A leg exerciser's calf frame is pushed along the bed from below. This part joins the frame to the pushing pivot.

Distances run from the knee axis, along the calf tubes.

- Calf tubes: two, steel, 22 mm outside, parallel, 230 mm between axes. The part meets both at 280 mm.
- Fork: two steel lugs on the centre line, 16.6 mm over both. They are notched for a 22 mm round bar or tube that lies across the frame. That seat's centre is at 549 mm, 151 mm below the plane of the calf tubes.
- The pivot in the fork lies 20 mm from the seat's centre.
- Load at the pivot: up to 650 N when the drive stalls, in any direction within the upright lengthwise plane.
- The patient's calf hangs between the tubes.
- Wiped with disinfectant; 400 a year.

One U of 22 × 1.5 steel tube reaches both calf tubes and leaves the space between them open for the leg. Its bottom is the round seat that the fork needs. S235 bends and welds readily and takes a powder coat.

The positions set the slope: 151 mm down over 269 mm along is 29.3° to the calf tubes, with legs about 308 mm long.

Both bends have a 98 mm radius, about 4.5 diameters. They leave 34 mm straight at the bottom, which the bender can clamp and where the 16.6 mm fork sits.

The leg ends are notched for a 22 mm tube at 29.3°. The blank ends 2.5 mm short of the calf tubes' axes.

The legs' upper ends are loaded most. With 325 N on each leg, square to it, 325 × 271 / 464 gives 190 MPa. Yield is 235 MPa, so a stall test should confirm it.

CAD program (OpenSCAD, mm):

```openscad
// Strut.

$fn = 96;

eps = 0.01;

SIDES = [-1, 1];  // near, far
HALF = 115;  // from the middle to each side frame
KNEE = [143, 410];
CALF_SLOPE = -15.7;
STRUT_SLOPE = -45;

// A point of the machine as [x, z] in a link's own axes.
function seen_from(at, slope, point) =
    let (d = point - at)
    [d[0] * cos(slope) + d[1] * sin(slope),
     d[1] * cos(slope) - d[0] * sin(slope)];

TUBE_D = 22;
TUBE_WALL = 1.5;
TUBE_R = TUBE_D / 2;
STRUT_FOOT = [631, 116];
STRUT_BEND = 98;  // leaves the bender a straight to clamp
STRUT_SHORT = 2.5;  // the coped ends stop short of the calf tubes' axes
STRUT_ANGLE = CALF_SLOPE - STRUT_SLOPE;
STRUT_DEPTH = -seen_from(KNEE, CALF_SLOPE, STRUT_FOOT)[1] / sin(STRUT_ANGLE);

BEND_STEP = 90 / 48;  // degrees between the rings of a bend

// A solid U that lies in the x-y plane with its bottom on the y axis and its legs along +x.
module u_bar(r, depth, bend) {
    n = $fn;
    y = HALF - bend;

    // each ring: the centre it turns about, and its angle there
    rings = concat(
        [[depth, -y, 270]],
        [for (a = [270 : -BEND_STEP : 180]) [bend, -y, a]],
        [for (a = [180 : -BEND_STEP : 90]) [bend, y, a]],
        [[depth, y, 90]]
    );
    last = len(rings) - 1;

    points = [
        for (ring = rings, j = [0 : n - 1])
            let (t = 360 * j / n, reach = bend + r * cos(t))
            [ring[0] + reach * cos(ring[2]),
             ring[1] + reach * sin(ring[2]),
             r * sin(t)]
    ];
    walls = [
        for (i = [0 : last - 1], j = [0 : n - 1], half = [0, 1])
            let (k = (j + 1) % n, a = i * n, b = a + n)
            half == 0 ? [a + j, b + j, b + k] : [a + j, b + k, a + k]
    ];
    caps = [
        [for (j = [0 : n - 1]) j],
        [for (j = [n - 1 : -1 : 0]) last * n + j]
    ];

    polyhedron(points = points, faces = concat(walls, caps), convexity = 6);
}

module u_tube(diameter, depth, bend) {
    difference() {
        u_bar(diameter / 2, depth, bend);
        u_bar(diameter / 2 - TUBE_WALL, depth + eps, bend);
    }
}

difference() {
    u_tube(TUBE_D, STRUT_DEPTH - STRUT_SHORT, STRUT_BEND);
    for (side = SIDES)
        translate([STRUT_DEPTH, side * HALF, 0])
            rotate([0, 90 - STRUT_ANGLE, 0])
                cylinder(r = TUBE_R, h = 120, center = true);
}
```
